A welding robot track stands on the hall floor on pads, and this is one of them; 400 are needed a year. A hollow beam 150 mm wide, with 16 mm corner radii, rests on the pad. Measured outward from the beam's outer face, and along the beam from the pad's middle, two M20 floor anchors stand at 55 mm out and 60 mm to either side. An M20 levelling screw bears on the floor at 55 mm out, in the middle. The pad carries up to 15 kN, all of it through that screw while the track is being levelled. The floor strip ends 150 mm out from the beam's face.

The hard case is levelling, when 15 kN comes up through one screw outside the beam. The beam's flat underside ends 16 mm inside its face, so the lever is 71 mm and the moment 1,065 N m. A plate 200 mm wide and 25 mm thick has a section modulus of 20,800 mm³, which gives 51 MPa in S235. The thickness also gives an M20 set screw 25 mm long thread over its whole length, so 15 mm still hold after 10 mm of lift. The bare floor wouldn't hold: the screw's flat point is 15 mm across and would press with 85 MPa on concrete whose strength is about 25. So a loose steel disc 50 mm across and 10 mm thick comes with each pad, and is laid on the floor under the screw before the track is set down. It brings the pressure down to 8 MPa, and as the pad then starts 10 mm higher, it costs no thread, but the anchors must be 10 mm longer. The model below is of the pad alone.

The plate is 200 mm square: half lies under the beam for welding and half outside it for the screws. The anchor holes are 26 mm wide, since holes drilled in concrete wander, and keep 32 mm of steel to the outer edge. Outline and anchor holes are laser-cut. The M20 hole is drilled and tapped in a jig.

The part in CadQuery (millimetres):

```python
"""Foot."""

import cadquery as cq

FOOT = 200
FOOT_T = 25
ANCHOR_HOLES = [(55, -60), (55, 60)]  # for M20 anchors
LEVELLING = [(55, 0)]  # its screw stands on a loose steel disc, 50 across and 10 thick

result = (
    cq.Workplane("XY")
    .box(FOOT, FOOT, FOOT_T, centered=(True, True, False))
    .edges("|Z")
    .fillet(4)
    .faces(">Z")
    .workplane(origin=(0, 0, FOOT_T))
    .pushPoints(ANCHOR_HOLES)
    .hole(26)
    .faces(">Z")
    .workplane(origin=(0, 0, FOOT_T))
    .pushPoints(LEVELLING)
    .hole(20)
)
```
